Each end of a warehouse robot has a plastic cover that people step on, above a slot that a laser scanner looks through. Design the support between them, 400 a year. Datum: the steel end wall's outer face, on the centreline, at the slot's upper limit; nothing may hang lower.

- Wall: M4 threads 105 and 170 mm either side, 24 mm up.
- Cover: two M4 screws 130 mm either side and 69 mm out, its underside 32 mm up; its nose needs support 105 mm either side and 105 mm out, where a foot may press with 500 N.
- Two light boards, 16 mm up: M3 screws 222 mm either side and 63 mm out, and 245 mm either side and 37 mm out.
- An M8 lamp faces outward on the centreline, 11 mm up and 125 mm out.
- On the right, the scanner's hood begins 263 mm from the centreline.

Nothing may hang into the slot, so this is a flat shelf with every flange folded upward. I laser-cut it from 3 mm S355, fold it and powder coat it.

Two rear flanges, each 140 mm wide and 32 mm high, screw to the wall. A foot on one side gives 500 N × 105 mm = 52.5 N m. One flange's root has 140 × 3² / 6 = 210 mm³, so the stress is about 250 MPa, below the steel's 355. Aluminium sheet of this thickness would have little or nothing in hand.

The shelf reaches 127 mm out, under the cover's nose, where rubber blocks can stand on it. It stops 255 mm from the centreline, 8 mm short of the scanner's hood.

A narrow third flange at the nose has an 8.2 mm hole for the lamp. The hole's edge is only 0.9 mm from the bend, and folding would pull it out of round, so I laser-cut a 5 mm pilot and drill it to 8.2 mm after folding. Round holes take clinched standoffs, two for the cover and four for the light boards, so no nuts are needed below. Three 19 mm stick-on bases on the shelf's top hold the cable ties. Pairs of slots in the shelf would save the bases, but each tie's strap would run under the bridge between its slots and hang about 1 mm into the scanner's slot, where nothing may.

The part in build123d (millimetres):

```python
"""Nose shelf. The roof of the scanner slot: carries the light boards, the spot lamp, the blue cover and a foot that treads on it.

The brief's datum on the end wall lies at x = 0, y = 523, z = 126; y points outward and z up."""

from build123d import *

COVER_Z = 126
COVER_SCREW = (130, 592)
LAMP_Z = 137
LAMP_HOLE = 8.2
LIGHT_AT = (226, 566)
LIGHT_TURN = 42
LIGHT_SPREAD = 60
LIGHT_SCREW = 20
SHELF_T, SHELF_TOP, SHELF_TAB_Y, SHELF_SCREWS = 3, 158, 648, [(x, 150) for x in (-170, -105, 105, 170)]
WALL_T = 4
END_Y = 519
CLEAR = {3: 3.4, 4: 4.5, 5: 5.5, 6: 6.6, 8: 9, 12: 13}  # clearance holes, ISO 273
SIDES = (1, -1)
CUT = Mode.SUBTRACT
UP = (0, 0, 1)
RIGHT = (1, 0, 0)
OUT = (0, 1, 0)


def facing(point, way):
    """The place at a point whose z axis points that way, with its x axis level."""
    across = Vector(UP).cross(Vector(way))
    return Plane(origin=point, x_dir=across if across.length > 1e-9 else RIGHT, z_dir=way).location


def rod(d, z0, z1, *places, mode=Mode.ADD):
    """A cylinder from z0 to z1 along each place's z axis."""
    with Locations(*[place * Pos(0, 0, (z0 + z1) / 2) for place in places or [Pos()]]):
        Cylinder(d / 2, abs(z1 - z0), mode=mode)


def drill(d, depth, *places):
    """Holes into the faces at these places."""
    rod(d, -depth, 0, *places, mode=CUT)


def outline(points, plane=Plane.XY, radius=0):
    """A polygon on a plane; a point's third number rounds that corner."""
    with BuildSketch(plane) as shape:
        with BuildLine():
            Polyline([p[:2] for p in points], close=True)
        make_face()
        for p in points:
            if r := p[2] if len(p) > 2 else radius:
                fillet(shape.vertices().sort_by_distance((*p[:2], 0))[0], r)
    return shape.sketch


def both_halves(points):
    return points + [(-p[0], *p[1:]) for p in points[::-1]]


LIGHTS = [Pos(side * LIGHT_AT[0], LIGHT_AT[1]) * Rot(0, 0, 90 - side * (90 - LIGHT_TURN)) for side in SIDES]
LIGHT_SCREWS = [Rot(0, 0, side * LIGHT_SPREAD) * Pos(LIGHT_SCREW, 0) for side in SIDES]
CLINCH_STANDOFF = {3: 4.2, 4: 7.1}  # the hole for each thread

back, top, t = END_Y + WALL_T, COVER_Z + SHELF_T, SHELF_T
with BuildPart() as shelf:
    extrude(outline(both_halves([(18, 634), (18, 650, 2), (120, 650), (255, 630, 8), (255, back + 8, 3)]), Plane.XY.offset(COVER_Z)), t, dir=UP)
    for side in SIDES:
        flange = [(back, SHELF_TOP), (back, COVER_Z, 2 * t), (back + 10, COVER_Z), (back + 10, top), (back + t, top, t), (back + t, SHELF_TOP)]
        extrude(outline(flange, Plane.YZ.offset(side * 130)), 70, both=True)
    y = SHELF_TAB_Y
    extrude(outline([(y, 147), (y, COVER_Z, 2 * t), (630, COVER_Z), (630, top), (y - t, top, t), (y - t, 147)], Plane.YZ), 14, both=True)
    drill(LAMP_HOLE, t, facing((0, y, LAMP_Z), OUT))  # laser-cut as a 5 mm pilot, and drilled to size after folding
    drill(CLEAR[4], t, *[facing((x, back + t, z), OUT) for x, z in SHELF_SCREWS])
    drill(CLINCH_STANDOFF[4], t, *[Pos(side * COVER_SCREW[0], COVER_SCREW[1], top) for side in SIDES])
    drill(CLINCH_STANDOFF[3], t, *[light * screw * Pos(0, 0, top) for light in LIGHTS for screw in LIGHT_SCREWS])

result = shelf.part
```
